Base of a flat air manifold on the back of a glove; 30,000 a year. It carries an air distributor and keeps a tug on the hose off the barbs.

Datum: z = 0 on the cloth, x toward the fingers, tube axes at z = 8.5.

- Cover: meets it at z = 8.5, with an outline 37 mm along x (from −18.5) and 71 mm along y. Its three posts end at z = 7, at (−11.5, ±11.5) and (11, 4), for 2.2 mm tapping screws that reach z = 2. Its ribs at x = −8.4 end at z = 8.5 and press on the hose and the rear tube from above. Its lip, 1.75 mm inside the outline, reaches down to z = 7.3.
- Distributor: 8 × 58 mm, centred on (−3, 3), underside at z = 4.5.
- Behind: a 7 mm hose at y = 22 and a 6 mm tube at y = −22. Their barbs reach from x = −7 to −15.
- In front: 6 mm tubes run from x = 1 at y = −18, −3, 10.5 and 28.5 toward (19, −21), (21, −1), (17, 11) and (12, 29).
- Held on cloth that gives; no hard edges toward the hand.

The cloth under the tray gives, so I hold it with thread: four pairs of 1.6 mm holes in the floor. The cover's screws end at z = 2, above a closed floor.

It is a shallow ABS moulding with a 1.3 mm floor and walls. The walls lean in by 1.4 mm toward the cloth, which gives draft and a smaller footprint on the hand. The floor's outer edge faces the hand, and left plain it would be a sharp corner of 99° all round. It therefore has a radius of 1 mm.

The tubes lie half in the tray and half in the cover, so they are laid in from above with their barbs already joined. The notches therefore open at the rim, where the mould parts, and need no side cores.

Two ribs at x = −8.4 grip the hose and the rear tube over their barbs, in holes 0.6 mm smaller than the tubes. A tug then goes into the tray. Two cradles at y = −11 and 4 hold the distributor at z = 4.5 with 0.3 mm of play. Three posts rise to z = 7 to meet the cover's, with 1.7 mm pilot holes.

CAD program (FreeCAD, mm):

```python
"""Manifold tray."""

from math import radians, sqrt, tan

import FreeCAD as App
import Part
from FreeCAD import Vector

DIGITS = {  # each socket's root on the hand, and its heading, pitch and roll
    "index": ((46.8, -28.6, 0.5), (-16, 0, 0)),
    "middle": ((54.8, -7.4, 0.5), (-10.5, 0, 0)),
    "ring": ((45.2, 13.6, 0.5), (4.5, 0, 0)),
    "little": ((39.8, 34.8, 0.4), (12, 0, -1)),
}
LINE_H = 8.5  # tubes' centre over the cloth
TUBE_D = 6
HOSE_D = 7
BARB_L = 7
BARREL_R = 4.5
COCKS = {"index": 17, "middle": 23, "ring": 17, "little": 17}  # distance behind the socket
COVER_BACK = -18.5
COVER_FRONT = 19.5
COVER_CORNER = 14
COVER_END = 35.5
COVER_SIDE = 32
TRAY_WALL = 1.3
TRAY_LEAN = 1.4
COVER_SCREWS = ((-11.5, -11.5), (-11.5, 11.5), (11, 4))
COVER_POST = 7
TRAY_TACKS, GRIP_X, GRIP_W, GRIP_SQUEEZE = ((-11, -4), (-11, 4), (9, -11), (9, 18)), -8.4, 10, 0.3
GALLERY_X = (-7, 1)
GALLERY_Z = (4.5, 10.9)
OUTLETS, HOSE_Y, LOOP_Y = {"index": -18, "middle": -3, "ring": 10.5, "little": 28.5}, 22, -22
DRAFT = 0.6


def post(at, start, end, d):
    """A round boss along z that is d across at its upper, free end and grows toward its start."""
    length = end - start
    return Part.makeCone(d / 2 + length * tan(radians(DRAFT)), d / 2, length, Vector(*at, start))


def rod(at, way, d, length):
    return Part.makeCylinder(d / 2, length, Vector(*at), Vector(*way))


def rib(at, size, start, end):
    """A drafted rib along z that has its size at its free end."""
    grow = 2 * abs(end - start) * tan(radians(DRAFT))
    wires = []
    for z, more in ((start, grow), (end, 0)):
        x, y = (size[0] + more) / 2, (size[1] + more) / 2
        corners = ((-x, -y), (x, -y), (x, y), (-x, y), (-x, -y))
        wires.append(Part.makePolygon([Vector(at[0] + dx, at[1] + dy, z) for dx, dy in corners]))
    return Part.makeLoft(wires, True, True)


def eased(solid, z, radius):
    """A solid, rounded along the edges of its flat face at height z."""
    return solid.makeFillet(radius, [e for e in solid.Edges if abs(e.CenterOfMass.z - z) < 1e-3])


def branch_path(digit):
    """From the distributor's barb to the cock's."""
    root, (heading, pitch, roll) = DIGITS[digit]
    turn = (
        App.Rotation(Vector(0, 0, 1), heading)
        * App.Rotation(Vector(0, 1, 0), pitch)
        * App.Rotation(Vector(1, 0, 0), roll)
    )
    ahead = turn.multVec(Vector(1, 0, 0))
    seat = Vector(*root) + turn.multVec(Vector(-COCKS[digit] - BARREL_R, 0, LINE_H))
    tip = seat - ahead * BARB_L
    outlet = Vector(GALLERY_X[1], OUTLETS[digit], LINE_H)
    barb = outlet + Vector(BARB_L, 0, 0)
    bend = Part.BSplineCurve()
    bend.interpolate(Points=[barb, tip], InitialTangent=Vector(1, 0, 0), FinalTangent=ahead)
    return [Part.makeLine(outlet, barb), bend.toShape(), Part.makeLine(tip, seat)]


def point_along(path, share):
    """The point at a share of the path's length."""
    length = share * sum(e.Length for e in path)
    for edge in path:
        if length <= edge.Length:
            break
        length -= edge.Length
    return edge.valueAt(edge.getParameterByLength(length))


GALLERY_MID, GALLERY_W = sum(GALLERY_X) / 2, GALLERY_X[1] - GALLERY_X[0]


def flip(v):
    return Vector(v.x, -v.y, 0)


def cover_outline(z, inset=0):
    """Bulged ends, a blunt nose and rounded corners, as a chain of tangent arcs and lines."""
    back_r, front_r, nose_r = 4, 6.5, 60
    half, bulge = (COVER_CORNER - COVER_BACK) / 2, COVER_END - COVER_SIDE
    end_r = (half ** 2 + bulge ** 2) / (2 * bulge)
    along = Vector(COVER_FRONT - COVER_CORNER, COVER_SIDE, 0).normalize()
    out = Vector(along.y, -along.x, 0)

    # centres of the arcs
    end = Vector((COVER_BACK + COVER_CORNER) / 2, end_r - COVER_END, 0)
    back_x = COVER_BACK + back_r
    back = Vector(back_x, end.y - sqrt((end_r - back_r) ** 2 - (back_x - end.x) ** 2), 0)
    corner = Vector(COVER_CORNER, -COVER_SIDE, 0) - out * front_r
    gap = corner - end
    reach = gap.dot(along)
    front = corner - along * (reach + sqrt(reach ** 2 - gap.dot(gap) + (end_r - front_r) ** 2))
    nose = Vector(COVER_FRONT - nose_r / out.x, 0, 0)

    # centre, radius, and the directions from the centre to both ends
    to_back, to_front = (back - end).normalize(), (front - end).normalize()
    lower = [
        (back, back_r, Vector(-1, 0, 0), to_back),
        (end, end_r, to_back, to_front),
        (front, front_r, to_front, out),
    ]
    upper = [(flip(c), r, flip(b), flip(a)) for c, r, a, b in reversed(lower)]
    arcs = []
    for c, r, a, b in lower + [(nose, nose_r, out, flip(out))] + upper:
        c, r = c + Vector(0, 0, z), r - inset
        arcs.append((c + a * r, c + (a + b).normalize() * r, c + b * r))

    edges = []
    for k, arc in enumerate(arcs):
        edges.append(Part.Arc(*arc).toShape())
        following = arcs[(k + 1) % len(arcs)][0]
        if (following - arc[2]).Length > 1e-6:
            edges.append(Part.makeLine(arc[2], following))
    return Part.Wire(edges)


def cover_form(start, end, inset, lean):
    return Part.makeLoft([cover_outline(start, inset), cover_outline(end, inset + lean)], True, True)


def tube_ways():
    """The notches through which the tubes leave the manifold, half in the tray and half in the cover."""
    ways = [rod((COVER_BACK - 2, y, LINE_H), (1, 0, 0), d + 0.3, 7) for y, d in ((HOSE_Y, HOSE_D), (LOOP_Y, TUBE_D))]
    for digit in OUTLETS:
        path = branch_path(digit)
        start, end = (point_along(path, f) for f in (0.3, 0.85))
        start.z = end.z = LINE_H
        ways.append(rod(start, end - start, TUBE_D + 0.9, (end - start).Length + 3))
    return ways


def hose_grips(start):
    """Ribs that clamp the hose and the thumb's loop on their barbs, half in the tray and half in the cover."""
    return [
        rib((GRIP_X, y), (1.3, GRIP_W), start, LINE_H).cut(rod((GRIP_X - 2, y, LINE_H), (1, 0, 0), d - 2 * GRIP_SQUEEZE, 4))
        for y, d in ((HOSE_Y, HOSE_D), (LOOP_Y, TUBE_D))
    ]


def make_manifold_tray():
    tray = eased(cover_form(LINE_H, 0, 0, TRAY_LEAN), 0, 1)  # no hard edge toward the hand
    tray = tray.cut(eased(cover_form(LINE_H, TRAY_WALL, TRAY_WALL, 0.85 * TRAY_LEAN), TRAY_WALL, 0.6))
    tray = tray.fuse([post(at, 1, COVER_POST, 4.6) for at in COVER_SCREWS] + hose_grips(1))
    for y in (-11, 4):  # cradles of the distributor
        tray = tray.fuse(rib((GALLERY_MID, y), (GALLERY_W + 2.8, 1.2), 1, GALLERY_Z[0] + 1.5))
        width = GALLERY_W + 0.3
        tray = tray.cut(Part.makeBox(width, 3, 3, Vector(GALLERY_MID - width / 2, y - 1.5, GALLERY_Z[0])))
    tray = tray.removeSplitter()
    tray = tray.cut([rod((*at, TRAY_WALL), (0, 0, 1), 1.7, LINE_H) for at in COVER_SCREWS] + tube_ways())
    # pairs of holes for the thread that holds it on the cuff
    tray = tray.cut([
        Part.makeCylinder(0.8, TRAY_WALL + 0.5, Vector(x + dx, y, 0))
        for x, y in TRAY_TACKS
        for dx in (-1.8, 1.8)
    ])
    return tray.removeSplitter()


result = make_manifold_tray()
Part.show(result)
```
